- A laser scanner looks out of a slit round the front of a robot. This part closes the slit's floor and back, so that nobody sees or reaches the wiring. 3,000 a year.
- Datum: the scanner's upright axis, heights from its mounting shelf.
- Scanner: body 60 mm square up to 22 mm, then a turning head 56 mm across; beam at 35 mm.
- Four M3 spacers end at 25 mm height, 38 mm to each side, 16 mm ahead and 22 mm behind the axis.
- The front shell's rim ends at 24 mm. The slit stops 25 mm behind the axis, and from there the shell's sides rise to about 41 mm. Inside it there is room 50 mm ahead in the middle and 200 mm to each side, with corners of about 55 mm radius. The shell gets knocked; the scanner must not feel it.
- Two cliff sensors hang from above down to 38.7 mm, 115 mm to each side. They are in place before scanner and cover slide in together from the front.
- Sensor leads cross at 42 mm height, behind the scanner.

The shell moves when a trolley hits it, so the cover must hang from the scanner's shelf alone. It rests on the four spacers, its underside 1 mm above the rim's level, and its outline stays about 2 mm inside the rim in front and 5 mm at the sides. At 390 mm wide it follows the shell's crown and corners.

One bend makes both faces. The floor has a 59 mm hole, 1.5 mm clear round the turning head. The back wall stands 38 mm behind the axis and ends at 37.5 mm: above the 35 mm beam, so the scanner sees a plain wall and no cables, and below the leads that cross at 42 mm. The cliff sensors set the limit: the wall passes 1.2 mm under them on its way in. It carries nothing but itself, so 1.5 mm 5052 is enough, and it bends without cracking. Laser cutting handles the curved outline without a tool, and powder coat finishes it.

The model, in OpenSCAD:

```openscad
// Gap cover. The floor and back wall of the scanner's gap.
//
// The origin is on the ground under the robot's middle, and the front is toward -y.
// The scanner's axis stands at x = 0, y = LIDAR_Y, and its shelf is at z = SHELF_Z.

$fn = 96;

SIDES = [1, -1];
CLEARANCE = 3.4;  // holes for screws
HALF_D = 245;
CORNER_R = 62;
CROWN_R = 2000;  // of front and back
BASE_CORNER_X = 145;
SHELF_Z = 189;
LIDAR_Y = -188;
LIDAR_HEAD = 56;
DECK_Z = 235;
DECK_T = 3;
DECK_TOP = DECK_Z + DECK_T;
GAP_COVER_T = 1.5;
GAP_COVER_INSET = 8.5;
GAP_COVER_X = 195;
GAP_WALL_Y = -150;
GAP_WALL_TOP = 226.5;  // it passes under the cliff sensors
GAP_SPACER = 25;  // the cover floats over the front shell's rim, so that no knock reaches the scanner
GAP_COVER_Z = SHELF_Z + GAP_SPACER + GAP_COVER_T;
GAP_SCREWS = [for (y = [-204, -166], s = SIDES) [s * 38, y]];

// Points of an arc; angles run counterclockwise from -y.
function arc(centre, r, from, to, steps = 48) =
    [for (i = [0:steps])
        let (a = from + (to - from) * i / steps)
        centre + r * [sin(a), -cos(a)]];

// The front half of the plan, so far inside the skin.
module nose(inset, corner_x) {
    r = CORNER_R - inset;
    turn = asin(corner_x / (CROWN_R - CORNER_R));
    crown_y = CROWN_R - HALF_D;
    corner_y = crown_y - (CROWN_R - CORNER_R) * cos(turn);
    crown = arc([0, crown_y], CROWN_R - inset, -turn, turn);
    polygon(concat(
        arc([-corner_x, corner_y], r, -90, -turn),
        [for (i = [1:len(crown) - 2]) crown[i]],
        arc([corner_x, corner_y], r, turn, 90),
        [[corner_x + r, 0], [-corner_x - r, 0]]
    ));
}

// The section of the bent sheet, with an inside radius of one thickness.
module step(t) {
    bottom = GAP_COVER_Z - t;
    bend = [GAP_WALL_Y - 2 * t, bottom + 2 * t];
    polygon(concat(
        [[-HALF_D, bottom]],
        arc(bend, 2 * t, 0, 90),
        [[GAP_WALL_Y, GAP_WALL_TOP], [GAP_WALL_Y - t, GAP_WALL_TOP]],
        arc(bend, t, 90, 0),
        [[-HALF_D, GAP_COVER_Z]]
    ));
}

// Holes through the wall that lies at z.
module holes(z, points, d, reach = 6) {
    for (p = points)
        translate([p[0], p[1], z])
            cylinder(d = d, h = 2 * reach, center = true);
}

difference() {
    intersection() {
        rotate([90, 0, 90])
            linear_extrude(2 * GAP_COVER_X, center = true)
                step(GAP_COVER_T);
        linear_extrude(DECK_TOP)
            nose(GAP_COVER_INSET, BASE_CORNER_X);
    }
    holes(GAP_COVER_Z, [[0, LIDAR_Y]], LIDAR_HEAD + 3);
    holes(GAP_COVER_Z, GAP_SCREWS, CLEARANCE);
}
```
